- Keeps air from leaking in between a robot vacuum's dust bin and its lid.
- Datum: the bin's outer outline at its rim, 172 mm wide and 83 mm deep, corner radii 13 mm in front and 4.5 mm behind.
- The bin's wall is 2 mm thick, measured inward from that outline.
- The lid's flat underside lies 1.3 mm above the rim when shut. Its locating rib begins 3.3 mm inside the outline.
- Two hooks hold the lid, one at the middle of each side, about 42 mm behind the front edge. Nothing holds it at front or rear.
- Up to 2,300 Pa of suction inside. Fine dust.
- The owner opens the lid at every emptying; the seal must stay with the lid.
- 300,000 a year.

With only two hooks, a stiff seal would push up the lid's free front and rear edges. A soft foam frame, glued to the lid, avoids that.

- It is 2 mm thick and is squeezed to the 1.3 mm gap, or by 35%. This leaves something in hand where the lid or rim is not quite flat.
- The frame follows the bin's outline and is 3.2 mm wide. It covers the 2 mm wall with 1.2 mm to spare inside, and stops 0.1 mm short of the lid's rib, which lines it up for gluing.
- Suction helps: 2,300 Pa on 172 x 83 mm pulls the lid down with up to about 33 N.

The shape is flat and of one thickness, so it is cut from sheet with a steel-rule die. A moulded rubber ring would need a groove to hold it, and more force to close.

CAD program (CadQuery, mm):

```python
"""Bin seal, drawn before it is squeezed.

x = 0 is the middle of the bin's width. The front edge of the bin's outline lies at y = -31 and the rear edge at y = 52;
the bin's rim is at z = 68.7 and the lid's underside, to which the seal is glued, at z = 70.
"""

import cadquery as cq

BIN = (-89, 89, -31, 52)
BIN_TOP = 70
BIN_END = 86
BIN_SEAL_W = 3.2


def bin_plan(inset, z0, z1):
    return (
        cq.Workplane("XY", origin=(0, (BIN[2] + BIN[3]) / 2, z0))
        .rect(2 * (BIN_END - inset), BIN[3] - BIN[2] - 2 * inset)
        .extrude(z1 - z0)
        .edges("|Z and <Y")
        .fillet(13 - inset)
        .edges("|Z and >Y")
        .fillet(4.5 - inset)
    )


seal = bin_plan(0, BIN_TOP - 2, BIN_TOP).cut(bin_plan(BIN_SEAL_W, BIN_TOP - 2, BIN_TOP))

result = seal
```
